Inside the base of an industrial arm, a servo motor stands upright beside the first joint and drives it by a toothed belt. This part carries the motor and lets the belt be tightened. Positions are from the joint's axis, with x to the front.

- Two cast ledges overhead, with flat undersides out to a radius of 65 mm and M6 threads at x = -20 and 10, y = ±49.
- Motor axis at x = -73.4, y = 0, adjustable by at least 1.5 mm each way. Its flange has an 80 mm pilot and four 5.5 mm holes on a 100 mm circle, and is screwed on from below.
- Belt pull up to 520 N; motor torque up to 7.4 N m; motor mass 3.3 kg.
- A cable bundle rises along the joint's axis. Keep a way 40 mm across free for it. The part must come out to the rear with the cables in place.
- M4 threads for two cable posts at x = -115, y = ±52.
- The way out is 135 mm wide.
- Dry, closed room; 1,500 a year.

The motor has to slide, and the plate has to leave past a standing bundle. Both point to a flat fork: its two prongs lie under the ledges, and the 44 mm gap between them is open to the front, so the plate draws off to the rear.

I laser-cut it from 6 mm S235. That thickness gives the M5 motor screws more than one diameter of thread, so no nuts are needed where no hand reaches. The threads are tapped on the mill, and zinc keeps off rust.

The ledge holes are slots 10.6 x 6.6 mm, which give 2 mm of travel each way along the belt. Four M6 screws at 8 kN hold 4 x 8 x 0.15 = 4.8 kN by friction, far above the 520 N of belt pull. The pilot hole is 80.3 mm, and 11 mm of web stay between it and the gap. At 116 mm wide the plate passes the 135 mm way out.

The model, in build123d:

```python
"""A1 motor plate."""

import math
from collections import namedtuple
from build123d import *

TOP = Plane.XY


def polar(r, angle):
    return r * math.cos(math.radians(angle)), r * math.sin(math.radians(angle))


def ring(pcd, count, start=0):
    return [polar(pcd / 2, start + 360 * k / count) for k in range(count)]


def grid(xs, ys):
    return [(x, y) for x in xs for y in ys]


def shifted(points, by):
    return [(u + by[0], v + by[1]) for u, v in points]


PITCH = {2.5: 0.45, 3: 0.5, 4: 0.7, 5: 0.8, 6: 1, 8: 1.25, 10: 1.5}
CLEAR = {2.5: 2.9, 3: 3.4, 4: 4.5, 5: 5.5, 6: 6.6, 8: 9, 10: 11}
LEAD = 0.5  # lead-in chamfer
Reducer = namedtuple("Reducer", "size cup ratio grams od flange pcd count m body back depth out_z out_d out_pcd out_count out_m bore in_d in_z in_pcd in_count in_m jack clock rows journal high_torque",
                     defaults=(1, 0, False))
REDUCERS = {
    "A1": Reducer(40, 53, 80, 6700, 175, 14, 158, 12, 6, 140, 140, 40, 30, 118, 88, 12, 6, 46, 64, -46, 55, 6, 4, 0, 0, journal=54),
    "A2": Reducer(40, 53, 100, 6000, 164, 11, 150, 12, 6, 136, 134, 30, 38, 122, 108, 12, 6, 0, 30, -30, 0, 0, 0, 4, 15, high_torque=True),
    "A3": Reducer(32, 44, 120, 2800, 124, 9, 114, 12, 5, 100, 98, 25, 34, 88, 50, 8, 8, 0, 34, -26, 20, 4, 4, 4, -27, journal=20),
    "A4": Reducer(20, 33.5, 80, 1450, 88, 23, 81, 12, 3, 70, 70, 14, 30, 68, 44, 8, 4, 22, 52, -21, 45, 6, 3, 0, 15, rows=2),
    "A5": Reducer(20, 14, 100, 420, 72, 5, 65, 12, 3, 58, 54, 2, 24, 46, 27, 6, 4, 0, 22, -3, 15, 3, 3, 3, -15, journal=10),
    "A6": Reducer(17, 12.5, 80, 300, 60, 5, 54, 8, 3, 48, 48, 3, 23, 41, 12.5, 4, 4, 0, 22, -5, 15, 3, 3, 0, 22.5),
}
INPUT_PILOT = (8, 2)  # centring bore of the solid input shafts
Motor = namedtuple("Motor", "watts torque amps grams side length flange pcd m pilot shaft shaft_l key sockets plug cap rpm radii", defaults=(6000, (0.23, 0.38)))
FLAT = Motor(1000, 3.2, 5.6, 3300, 90, 116, 8, 100, 5, 80, 19, 28, 6, (-34, -52), ("Mini-Fit 2x3", 14.2, 10, 9), (50, 22))
SMALL = Motor(150, 0.48, 1.4, 700, 40, 110, 5, 46, 3, 30, 8, 16, 3, (-62, -75), ("Micro-Fit 2x3", 10.3, 7.3, 6), (34, 26))
Belt = namedtuple("Belt", "pitch width teeth driven driver middle")
BELTS = {"A1": Belt(5, 15, 70, 45, 36, 17), "A3": Belt(5, 9, 92, 24, 24, 26), "A4": Belt(3, 6, 68, 36, 36, 12), "A5": Belt(3, 6, 104, 40, 40, 12), "A6": Belt(3, 6, 158, 40, 48, 12)}
HTD_FLARE = 7  # degrees, each flank of a groove
SHIM = 0.5  # one under the wrist sleeve and one under the bevel shaft; each is picked from 0.3 to 0.7 in steps of 0.05, for 0.04 to 0.08 of backlash


def pitch_radius(belt, teeth):
    return teeth * belt.pitch / (2 * math.pi)


def centres(belt):
    free = (belt.teeth - (belt.driven + belt.driver) / 2) * belt.pitch
    return (free + math.sqrt(free ** 2 - 8 * pitch_radius(belt, belt.driven - belt.driver) ** 2)) / 4


BEARINGS = {"A2": (130, 146, 8, 160), "A3": (70, 86, 8, 90), "A4": (35, 47, 7, 30), "A5": (50, 65, 7, 51), "Pinion": (12, 21, 5, 6), "Bevel": (8, 22, 7, 12), "Tube": (20, 27, 4, 6)}
ADAPTER_D, ADAPTER_T, ADAPTER_SCREWS = 290, 15, ring(256, 8, 22.5)
PEDESTAL_HEAD = (280, 10, 150)  # outside, thickness, hole
PEDESTAL_FOOT, ANCHORS = (400, 15, 150), ring(350, 8, 22.5)
FOOT_BOLTS = grid((-86, 86), (-86, 86))
FOOT_PINS = [(92, 58), (-92, -58)]
FLOOR_D = 195
FLOOR_T = 2
FLOOR_SCREWS = ring(183, 8, 22.5)
LEDGE_SCREWS = grid((-20, 10), (-49, 49))
A1_PLATE_T = 6
BASE_POSTS = [(-115, -52), (-115, 52)]  # under the motor plate, for the harness
BOX_SCREWS = [(way * y, z) for y, z in ((49, 24), (66, 100), (64, 196)) for way in (-1, 1)]
PANEL_T = 6
MOTOR_SOCKET_AT, MOTOR_SOCKET_SCREWS = (36, 122), grid((-16, 16), (-41.5, 41.5))  # size 10 B bulkhead housing
PANEL_M12 = {"data": (-12, 38), "valves": (-36, 38)}
PANEL_M8 = {"network": (-12, 64), "probe": (-36, 64)}
PANEL_AIR, EARTH_STUD = [(11, 38), (30, 38)], (36, 60)
CONVERTER_AT = (-25, 136)
CONVERTER_HOLES = grid((-26, 26), (-45, 45))
MEMORY_AT = (34, 182)
MEMORY_HOLES = [(-15, 0), (15, 0)]
PLUG_PLATE_SIZE = (88, 14, 2)
PLUG_PLATE_SCREWS = [(-38, 0), (38, 0)]
A4_PLATE_SCREWS, A4_POST = [(-27, 8), (27, 8), (27, -46)], (0, 15)
WRIST_PLATE_SCREWS = [(0, -29), (0, 29)]
INTERFACE_SIZE = (96, 48, 3)
INTERFACE_SCREWS = grid((-41, 41), (-12, 12))
VALVE_AT, VALVE_SCREWS, WRIST_M12, WRIST_M8 = (14, 0), [(-14, 0), (14, 0)], (-21, 8), (-21, -12)
HEAD_BORE = 36
SLEEVE_SCREWS = ring(43, 4, 45)


def block(x0, x1, y0, y1, z0, z1):
    return Solid.make_box(x1 - x0, y1 - y0, z1 - z0, Plane((x0, y0, z0)))


def slab(side, size, corner, z0, z1, at=(0, 0)):
    """A rounded rectangle on a side plane, from z0 to z1."""
    with BuildPart() as part:
        with BuildSketch(side.offset(z0)):
            with Locations(at):
                RectangleRounded(*size, corner)
        extrude(amount=z1 - z0)
    return part.part.solid()


def turned(profile):
    """The solid of a closed profile of (radius, z)."""
    return Solid.revolve(Face(Wire.make_polygon([(r, 0, z) for r, z in profile])), 360, Axis.Z)


Feature = namedtuple("Feature", "kind name side size points top floor more")


def bore(name, side, d, top, floor, points=((0, 0),), cored=0, fit=False):
    """cored: the hole that is there before. A bore that fits has a lead-in."""
    return Feature("bore", name, side, d, points, top, floor, {"cored": cored, "fit": fit})


def drilled(name, side, d, points, top, floor, through=True):
    return Feature("drill", name, side, d, points, top, floor, {"through": through})


def reamed(name, side, d, points, top, floor, through=False):
    return Feature("ream", name, side, d, points, top, floor, {"through": through})


def tapped(name, side, m, points, top, floor, through=False, pitch=None):
    return Feature("tap", name, side, m, points, top, floor, {"through": through, "pitch": pitch or PITCH[m]})


def pilot_floor(feature):
    """Where the drill's full diameter ends under a blind thread or reamed hole."""
    if feature.more["through"] or feature.kind == "drill":
        return feature.floor
    return feature.floor - (2 * feature.more["pitch"] if feature.kind == "tap" else 1)


def pilot_size(feature):
    return feature.size - {"drill": 0, "ream": 0.2, "tap": feature.more.get("pitch")}[feature.kind]


def belt_groove(outside, size):
    """One flank of the groove at 180 degrees on a pulley of this radius: the root's centre, both ends of the straight, the tip's centre, and where the tip meets the rim."""
    r, depth, tip = size
    root, along, across = Vector(depth - r - outside, 0), Vector(polar(1, 180 - HTD_FLARE)), Vector(polar(1, 90 - HTD_FLARE))
    beside = root + across * (r + tip)
    centre = beside + along * (math.sqrt((outside - tip) ** 2 - beside.dot(across) ** 2) - beside.dot(along))
    return root, root + across * r, centre - across * tip, centre, centre.normalized() * outside


def cutter(feature):
    """What a feature takes away, about the origin."""
    kind, _, _, size, _, top, floor, more = feature
    if kind == "face":
        return block(-size[0] / 2, size[0] / 2, -size[1] / 2, size[1] / 2, floor, top)
    if kind == "pocket":
        room = slab(TOP, size, more["corner"], floor, top)
        return room.fillet(more["blend"], room.faces().sort_by(Axis.Z)[0].edges()) if more["blend"] else room
    if kind == "island":
        return slab(TOP, [side + 2 * more["stock"] for side in size], 1, floor, top) - slab(TOP, size, more["corner"], floor, top)
    if kind == "groove":
        first, last = more["angles"]
        with BuildPart() as track:
            with BuildSketch(TOP.offset(floor)):
                if last - first < 360:
                    SlotArc(Edge.make_three_point_arc(*(polar(more["radius"], a) for a in (first, (first + last) / 2, last))), size)
                else:
                    Circle(more["radius"] + size / 2)
                    Circle(more["radius"] - size / 2, mode=Mode.SUBTRACT)
            extrude(amount=top - floor)
        return track.part.solid()
    if kind == "teeth":
        root, low, high, tip, land = belt_groove(more["radius"], size)
        with BuildSketch(mode=Mode.PRIVATE) as gap:
            with BuildLine():
                Line(low, high)
                RadiusArc(high, land, size[2])
                Line(land, land - Vector(1, 0))
                mirror(about=Plane.XZ)
                Line((land.X - 1, land.Y), (land.X - 1, -land.Y))
                ThreePointArc(low, root + Vector(size[0], 0), (low.X, -low.Y))
            make_face()
        with BuildPart() as grooves:
            with BuildSketch(TOP.offset(floor)):
                with PolarLocations(0, more["count"]):
                    add(gap.sketch)
            extrude(amount=top - floor)
        return grooves.part
    if kind == "vee":
        deep = top - floor
        with BuildPart() as vee:
            with BuildSketch(Plane.YZ):
                Polygon((0, floor), (deep, top), (-deep, top), align=None)
            extrude(amount=size / 2, both=True)
            with PolarLocations(size / 2, 2):
                add(Solid.revolve(Face(Wire.make_polygon([(0, 0, floor), (0, -deep, top), (0, 0, top)])), 180, Axis.Z))
        return vee.part.solid().rotate(Axis.Z, more["angle"])
    r = size / 2
    mouth = [(r, top - LEAD), (r + LEAD, top)] if more.get("fit") or kind == "ream" else [(r, top)]
    if kind in ("bore", "disc") or pilot_floor(feature) == floor:
        return turned([(0, floor), (r, floor), *mouth, (0, top)])
    core, deep = pilot_size(feature) / 2, pilot_floor(feature)
    return turned([(0, deep), (core, deep), (core, floor), (r, floor), *mouth, (0, top)])


def machine(features):
    """Cuts the features from the part that is being built."""
    for feature in features:
        shape = cutter(feature)
        add([feature.side.location * Pos(u, v) * shape for u, v in feature.points], mode=Mode.SUBTRACT, clean=False)


def input_bolts(axis):
    return ring(REDUCERS[axis].in_pcd, REDUCERS[axis].in_count)


def motor_bolts(motor):
    return ring(motor.pcd, 4, 45)


R1, R2, R3, R4, R5, R6 = REDUCERS.values()
Plate = namedtuple("Plate", "thick outline corner windows features")


def box_corners(x0, x1, y0, y1):
    return [(x0, y0), (x1, y0), (x1, y1), (x0, y1)]


def rounds(d, points):
    return [(u, v, d, d, d / 2) for u, v in points]


def slots(m, points, along_u=0, along_v=0):
    return [(u, v, CLEAR[m] + along_u, CLEAR[m] + along_v, CLEAR[m] / 2) for u, v in points]


def motor_plate(motor, at, thick, outline, corner, windows, more=()):
    return Plate(thick, outline, corner, rounds(motor.pilot + 0.3, [at]) + windows, [tapped("motor", TOP, motor.m, shifted(motor_bolts(motor), at), thick, 0, True), *more])


BOARD_POSTS = shifted(CONVERTER_HOLES, CONVERTER_AT) + shifted(MEMORY_HOLES, MEMORY_AT)
PLATES = {
    "Pedestal foot": Plate(PEDESTAL_FOOT[1], PEDESTAL_FOOT[0], 0, rounds(PEDESTAL_FOOT[2], [(0, 0)]), [drilled("anchors", TOP, CLEAR[10], ANCHORS, PEDESTAL_FOOT[1], 0)]),
    "Pedestal head": Plate(PEDESTAL_HEAD[1], PEDESTAL_HEAD[0], 0, rounds(PEDESTAL_HEAD[2], [(0, 0)]) + rounds(12, FOOT_BOLTS), [tapped("adapter plate", TOP, 8, ADAPTER_SCREWS, PEDESTAL_HEAD[1], 0, True)]),
    "Adapter plate": Plate(ADAPTER_T, ADAPTER_D, 0, [], [bore("screw heads", TOP, 14, ADAPTER_T, 6.5, ADAPTER_SCREWS), drilled("screws", TOP, CLEAR[8], ADAPTER_SCREWS, 6.5, 0),
                                                         tapped("robot", TOP, 10, FOOT_BOLTS, ADAPTER_T, 0, True), reamed("locating pins", TOP, 8, FOOT_PINS, ADAPTER_T, ADAPTER_T - 8)]),
    "Floor plate": Plate(FLOOR_T, FLOOR_D, 0, rounds(CLEAR[3], FLOOR_SCREWS), []),
    "A1 motor plate": motor_plate(FLAT, (-centres(BELTS["A1"]), 0), A1_PLATE_T, [(-122, -58), (22, -58), (22, -22), (-22, -22), (-22, 22), (22, 22), (22, 58), (-122, 58)], 8,
                                  slots(6, LEDGE_SCREWS, 4), [tapped("harness posts", TOP, 4, BASE_POSTS, A1_PLATE_T, 0, True)]),
    "Sleeve shim": Plate(SHIM, BEARINGS["A5"][0], 0, rounds(HEAD_BORE + 0.5, [(0, 0)]) + rounds(CLEAR[3], SLEEVE_SCREWS), []),
    "Bevel shim": Plate(SHIM, R6.in_d, 0, rounds(INPUT_PILOT[0] + 0.5, [(0, 0)]) + rounds(CLEAR[3], input_bolts("A6")), []),
    "A4 motor plate": motor_plate(SMALL, (0, -centres(BELTS["A4"])), 4, [(-21, -69), (21, -69), (21, -59), (32, -53), (32, 14), (22, 20), (-22, 20), (-32, 14), (-32, 1),
                                                                         (-20, 1), (-11, 10), (11, 10), (11, -13), (-21, -13)], 2,
                                  slots(4, A4_PLATE_SCREWS, 0, 2), [tapped("harness post", TOP, 4, [A4_POST], 4, 0, True)]),
    "Wrist motor plate": motor_plate(SMALL, (0, 0), 3, [(-22, -22), (-9, -35), (9, -35), (22, -22), (22, 22), (9, 35), (-9, 35), (-22, 22)], 4, slots(4, WRIST_PLATE_SCREWS, 4)),
    "Plug plate": Plate(PLUG_PLATE_SIZE[2], box_corners(*(way * size / 2 for size in PLUG_PLATE_SIZE[:2] for way in (-1, 1))), 4,
                        rounds(CLEAR[4], PLUG_PLATE_SCREWS) + [(u, 0, 2.5, 6, 1.25) for u in (-31, -13, 18)], []),  # slots for the ties
    "Connector panel": Plate(PANEL_T, [(-51, 13), (51, 13), (72, 75), (72, 204), (-72, 204), (-72, 75)], 13, [(*MOTOR_SOCKET_AT, 35, 65, 3)],
                             [drilled("screws", TOP, CLEAR[4], BOX_SCREWS, PANEL_T, 0),
                              tapped("motor socket", TOP, 4, shifted(MOTOR_SOCKET_SCREWS, MOTOR_SOCKET_AT), PANEL_T, 0, True), tapped("earth stud", TOP, 4, [EARTH_STUD], PANEL_T, 0, True),
                              tapped("board posts", TOP, 3, BOARD_POSTS, PANEL_T, 0, True), tapped("M12 sockets", TOP, 16, list(PANEL_M12.values()), PANEL_T, 0, True, 1),
                              tapped("M8 sockets and air unions", TOP, 10, [*PANEL_M8.values(), *PANEL_AIR], PANEL_T, 0, True, 1)]),
    "Interface plate": Plate(INTERFACE_SIZE[2], box_corners(*(way * size / 2 for size in INTERFACE_SIZE[:2] for way in (-1, 1))), 8.5,
                             [(*VALVE_AT, 19, 29, 2)] + rounds(CLEAR[3], INTERFACE_SCREWS + shifted(VALVE_SCREWS, VALVE_AT)),
                             [tapped("M12 socket", TOP, 16, [WRIST_M12], INTERFACE_SIZE[2], 0, True, 1), tapped("M8 socket", TOP, 10, [WRIST_M8], INTERFACE_SIZE[2], 0, True, 1)]),
}


def plate_outline(plate):
    with BuildSketch() as flat:
        if isinstance(plate.outline, list):
            Polygon(*plate.outline, align=None)
            fillet(vertices(), plate.corner)
        else:
            Circle(plate.outline / 2)
        for u, v, width, height, corner in plate.windows:
            with Locations((u, v)):
                if width == height == 2 * corner:
                    Circle(corner, mode=Mode.SUBTRACT)
                elif min(width, height) == 2 * corner:
                    SlotOverall(max(width, height), 2 * corner, rotation=90 * (height > width), mode=Mode.SUBTRACT)
                else:
                    RectangleRounded(width, height, corner, mode=Mode.SUBTRACT)
    return flat.sketch


name = "A1 motor plate"

with BuildPart() as plate:
    extrude(plate_outline(PLATES[name]), PLATES[name].thick, dir=(0, 0, 1))
    machine(PLATES[name].features)

result = plate.part
```
